The chassis end panels are only 1.5 mm mild steel, and the bumpers bolt to them. Design the reinforcement that sits inside, takes the bumper's screws and passes their load on to the stronger parts of the tub.

Datum: the middle of a bumper arm, on the panel. Four M5 screws enter from outside, 20 mm either side, in rows 20 and 38 mm below it. The tub's side wall is 54.5 mm away on one hand. At the nose the panel leans 20 degrees, and the tub's floor meets it 64.6 mm below the datum; floor and side join in a bend of 1.5 mm inside radius. At the tail the panel is upright and the whole pattern is upside down, with no floor near. Guard posts leave 42 mm free toward the robot's middle and 32 mm above.

A knock of 1000 N on a bumper's end presses 1.5 kN on the nearer arm. Left and right are both needed, 400 in all per year.

The load should leave the thin panel by the shortest way, so the plate runs from the screws to the tub's side and, at the nose, to the floor. It is 5 mm S235, laser-cut to 85.5 x 81.6 mm, and welded to panel and tub.

At 5 mm it gives an M5 screw six turns of thread, so no loose nuts are needed inside. The threads are drilled and tapped through the panel's holes after welding, when nothing can shift any more.

The edges are cut square. On the leaning nose panel the lower edge touches the floor at its front and leaves a 1.7 mm wedge behind, which the weld fills. The corner between side and floor is cut off by 6 mm to clear the tub's bend. The opposite upper corner is rounded.

A flat plate with through threads has no hand: turned over, the same piece serves left and right, nose and tail.

CAD program (CadQuery, mm):

```python
"""Bumper doubler. Tapped plate behind a foot; it leads knocks and lifting into the tub's side, toward +X, and at the nose into the floor as well.
Origin: the arm's middle, halfway through the plate, so 2.5 mm behind the panel's inner face. +Y is up at the nose and down at the tail."""

from math import cos, radians, sin
import cadquery as cq

SHEET = 2
SKIN = 1.5
PLATE = 5
HALF_W = 176
FLOOR_Z = 63
CREASE_Z, NOSE_ANGLE = 215, 20
INNER_W, INNER_Z = HALF_W - SKIN, FLOOR_Z + SKIN
BUMPER_Z = 123
ARM_Y = 120
FOOT_W, FOOT_H, FOOT_DROP, FOOT_HOLES, FOOT_HOLES_DROP = 62, 62, 14, (40, 18), 29  # drops: from the arm's middle

NOSE_FOOT_DOWN = (CREASE_Z - BUMPER_Z - PLATE * sin(radians(NOSE_ANGLE))) / cos(radians(NOSE_ANGLE))

side, top = INNER_W - ARM_Y, FOOT_H / 2 - FOOT_DROP
floor = NOSE_FOOT_DOWN - (CREASE_Z - INNER_Z + SKIN * sin(radians(NOSE_ANGLE))) / cos(radians(NOSE_ANGLE))
doubler = (
    cq.Workplane("XY")
    .polyline([(-FOOT_W / 2, top), (-FOOT_W / 2, floor), (side, floor), (side, top)])
    .close()
    .extrude(PLATE / 2, both=True)
    .edges(">X and <Y")
    .chamfer(3 * SHEET)
    .edges("<X and >Y")
    .fillet(5)
    .faces(">Z")
    .workplane(origin=(0, -FOOT_HOLES_DROP, 0))
    .rarray(*FOOT_HOLES, 2, 2)  # below the arm at the nose and above it at the tail, where a straight driver passes the bar
    .hole(5)
)

result = doubler
```
